The front half of a round 2.6 kg floor robot needs an outer shell that moves 4 mm rearward when it hits furniture at 0.285 m/s. Datum: robot centre, z = 0 at the floor, nose toward −y.

- Below: joins a ring of radius 160 to 162.5 mm, top at z 24. An upstand inside it has radius 159.9 and ends at z 25.5.
- Above: a fixed cover of radius 152.6, from z 77.5 to 80. Below it is a fixed plate of radius 145.6, from z 75 to 77.5. No gap may show from above.
- Behind: fixed side covers begin at y −3.5.
- Front: holds a tinted pane 259.8 mm wide, from z 44.1 to 57.9, through which sensors look. Its flange is glued to the shell's inside above the window, up to z 61.
- A rubber band is glued outside from z 28 to 36.
- Indoor use near a battery: flame class V-0.
- 200,000 a year.

The shell must take daily knocks and keep its gaps through the whole stroke. I mould it in PC-ABS V0 with a 2.5 mm wall leaning 0.6°, so it leaves the tool upward. A slide from the front forms the 260 x 14 mm window.

The lower edge matches the ring at radius 160 to 162.5 and is welded to it by ultrasound. A flat edge on the flat ring would have nothing to melt, so a pointed ridge 0.5 mm high and 0.6 mm wide runs along its middle, to 3 mm from each end. It reaches down to z 23.5 and melts away as the edge sinks onto the ring. At the top, the outer rim starts at radius 159.4, which leaves 6.8 mm to the cover. A 2 mm ledge runs inward to radius 150, 0.4 mm under the cover. It overlaps the cover by 2.6 mm at rest and closes the view into the robot. The ledge stays 4.4 mm from the inner plate, so neither edge touches within the 4 mm stroke.

A rim from radius 157.2 would leave a narrower groove, 4.6 mm, and still clear the cover. But where wall, ledge and rim meet, the plastic would be 4.8 mm thick, nearly twice the wall, and would sink along the visible edge. From radius 159.4 the rim is 2.5 mm thick like the wall, and only the ledge's root reaches 3.2 mm.

The ends stop at y −8, about 5 mm short of the side covers. The band's seat is left smooth for glue.

The part in build123d (millimetres):

```python
"""Bumper."""

from math import radians, tan
from build123d import *

RADIUS, HEIGHT, WALL, SKIN = 162.5, 80, 2, 2.5
DRAFT, DEEP_DRAFT = 1, 0.6  # every upright wall leans
CURL_Z = 24
COVER_R = 152.6
COVER_Z = 77.5
BUMPER_END = -8
WINDOW_X, WINDOW_Z = 130, (44, 58)
CUT, KEEP = Mode.SUBTRACT, Mode.INTERSECT


def lean(height, draft=DEEP_DRAFT):
    return height * tan(radians(draft))


def rect(x0, x1, y0, y1, corner=0):
    with BuildSketch(mode=Mode.PRIVATE) as sketch:
        with Locations(((x0 + x1) / 2, (y0 + y1) / 2)):
            Rectangle(abs(x1 - x0), abs(y1 - y0))
        if corner:
            fillet(sketch.vertices(), corner)
    return sketch.sketch


def outline(*corners):
    """A polygon; a corner's third number is its radius."""
    with BuildSketch(mode=Mode.PRIVATE) as sketch:
        Polygon(*[corner[:2] for corner in corners], align=None)
        for corner in corners:
            if len(corner) > 2:
                fillet(sketch.vertices().sort_by_distance((*corner[:2], 0))[0], corner[2])
    return sketch.sketch


def drafted(sketch, start, end, draft=None):
    """Extrusions from one level to another that narrow by their draft; those to 3 mm have none."""
    height = abs(end - start)
    if draft is None:
        draft = 0 if height < 3.01 else DRAFT if height < 20 else DEEP_DRAFT
    solids = []
    for face in [face for each in (sketch if isinstance(sketch, list) else [sketch]) for face in each.faces()]:
        solid = Solid.extrude(face.translate((0, 0, start)), (0, 0, end - start))
        if draft:
            walls = [wall for wall in solid.faces() if abs(wall.normal_at().Z) < 0.5]
            solid = solid.draft(walls, Plane((0, 0, start), z_dir=(0, 0, end - start)), draft)
        solids.append(solid)
    return solids


def pad(sketch, start, end, draft=None, mode=Mode.ADD, on=Plane.XY):
    add([solid.moved(on.location) for solid in drafted(sketch, start, end, draft)], mode=mode)


def pocket(sketch, start, end, draft=None, on=Plane.XY):
    pad(sketch, start, end, draft, CUT, on)


def turned(*profile, mode=Mode.ADD, span=None):
    """Revolves (radius, z) corners about z: all round, or over a span of angles from the nose."""
    start, end = span or (90, 450)
    revolve(Rot(0, 0, start - 90) * Plane.XZ.location * outline(*profile), Axis.Z, end - start, mode=mode)


REAR = Plane((0, 0, 0), x_dir=(1, 0, 0), z_dir=(0, -1, 0))  # sketch in x and z; its levels are -y


def bumper_radius(z):
    return RADIUS - lean(z - CURL_Z)


lip = COVER_Z - 0.4
inside = bumper_radius(lip - WALL) - SKIN
middle = RADIUS - SKIN / 2  # of the lower edge
with BuildPart() as part:
    turned((RADIUS, CURL_Z), (bumper_radius(HEIGHT), HEIGHT, 1.5), (COVER_R + 6.9, HEIGHT, 0.5), (COVER_R + 6.8, lip), (150, lip), (150, lip - WALL), (inside, lip - WALL, 1), (RADIUS - SKIN, CURL_Z), span=(-89, 89))
    pad(rect(-200, 200, -200, BUMPER_END), CURL_Z, HEIGHT + 1, 0.5, KEEP)
    turned((middle - 0.36, CURL_Z + 0.1), (middle, CURL_Z - 0.5), (middle + 0.36, CURL_Z + 0.1), span=(-86, 86))  # the ridge that melts in welding
    pocket(rect(-WINDOW_X, WINDOW_X, *WINDOW_Z, 4), RADIUS + 1, 90, 0, REAR)

result = part.part
```
